This is the shell of a bicycle's front hub, which turns on a fixed axle between fork ends 135 mm apart. From the wheel's middle, the axle's shoulders hold the inner rings of two sealed 6902 bearings (15 x 28 x 7 mm) from 45.2 mm outward on each side; its body between them is 18 mm thick. A brake disc seats 52.2 mm out on the left, on six M5 screws on a 44 mm circle. The wheel has 36 spokes of 2.3 mm, half to each side, hooked in 37 mm from the middle on a 60 mm circle. A hard stop passes 266 Nm from spokes to disc, and the wheel carries about 835 N. Water and salt reach it. Yearly need: 3,000.

The brake's torque comes from the spokes of both sides and all leaves at the disc, on the left, so I make that end thick. A boss of 54 mm diameter runs from the disc's face straight into the left flange. Each disc screw then passes on 266 / 0.022 / 6 = 2.0 kN, and its thread is 10 mm deep. The rest of the barrel is 36 mm across.

The flanges are 69 mm across and 3.2 mm thick, with 18 holes of 2.8 mm each. They stand equally far from the middle, so both sides' spokes pull alike.

The shell is 104.4 mm long, turned from 6061-T6 bar and finished black. A 24 mm bore clears the axle, and each end has a 27.99 mm seat for a light press fit with retaining compound. The seats are 7.1 mm deep for 7 mm bearings, so the axle's shoulders set the spacing and the seat floors do not pinch the balls.

CAD program (CadQuery, mm):

```python
"""Front hub."""

import cadquery as cq

SPOKES = 36
FLANGE_AT, FLANGE_T, FLANGE_R, SPOKE_CIRCLE, SPOKE_HOLE = 37, 3.2, 34.5, 30, 2.8
BARREL_R = 18
DISC_BOSS_R = 27
HUB_BORE = 24
FRONT_HALF = 67.5
DISC_INSET = 15.3
FRONT_HUB = (DISC_INSET - FRONT_HALF, FRONT_HALF - DISC_INSET)
HUB_BEARING = (15, 28, 7, 19.2)
HUB_SEAT = HUB_BEARING[1] - 0.01
END_FLOAT = 0.1
ROTOR_BOLTS = 22
ROTOR_TAP = 10


def turned(profile):
    return cq.Workplane("XZ").polyline(profile).close().revolve(360, (0, 0, 0), (0, 1, 0))


def seats(bore, seat, low, high, under, over):
    """A bore with a seat at each end, so deep, from the top down."""
    return [(seat / 2, high), (seat / 2, high - over), (bore / 2, high - over), (bore / 2, low + under), (seat / 2, low + under), (seat / 2, low)]


TAP_DRILL = {5: 4.2, 6: 5, 8: 6.8, 10: 8.5}


def tapped(d, depth):
    """A blind tapped hole down from z = 0: thread, the drill's run-on and its point."""
    core, end = TAP_DRILL[d] / 2, -depth - d / 2
    return turned([(0, 0), (d / 2, 0), (d / 2, -depth), (core, -depth), (core, end), (0, end - 0.6 * core)])


FLANGE_IN, FLANGE_OUT = FLANGE_AT - FLANGE_T / 2, FLANGE_AT + FLANGE_T / 2
WAIST = [(FLANGE_R, -FLANGE_OUT), (FLANGE_R, -FLANGE_IN), (BARREL_R, -FLANGE_IN), (BARREL_R, FLANGE_IN), (FLANGE_R, FLANGE_IN), (FLANGE_R, FLANGE_OUT)]
FRONT_SHELL = [(DISC_BOSS_R, FRONT_HUB[0]), (DISC_BOSS_R, -FLANGE_OUT), *WAIST, (BARREL_R, FLANGE_OUT), (BARREL_R, FRONT_HUB[1])]
seat_depth = HUB_BEARING[2] + END_FLOAT

part = turned(FRONT_SHELL + seats(HUB_BORE, HUB_SEAT, *FRONT_HUB, seat_depth, seat_depth))

# Spoke holes, 20 degrees apart in each flange, the two flanges staggered by 10 degrees
pitch = 360 / SPOKES
for bottom, start in ((FLANGE_IN, 0.5 * pitch), (-FLANGE_OUT, 1.5 * pitch)):
    part = part.cut(
        cq.Workplane("XY", origin=(0, 0, bottom))
        .polarArray(SPOKE_CIRCLE, start, 360, SPOKES // 2)
        .circle(SPOKE_HOLE / 2)
        .extrude(FLANGE_T)
    )

# Rotor bolts, tapped into the disc end
hole = tapped(5, ROTOR_TAP).val()
disc_end = cq.Plane(origin=(0, 0, FRONT_HUB[0]), xDir=(1, 0, 0), normal=(0, 0, -1))
part = part.cut(
    cq.Workplane(disc_end)
    .polarArray(ROTOR_BOLTS, 0, 360, 6)
    .eachpoint(lambda loc: hole.moved(loc))
)

result = part
```
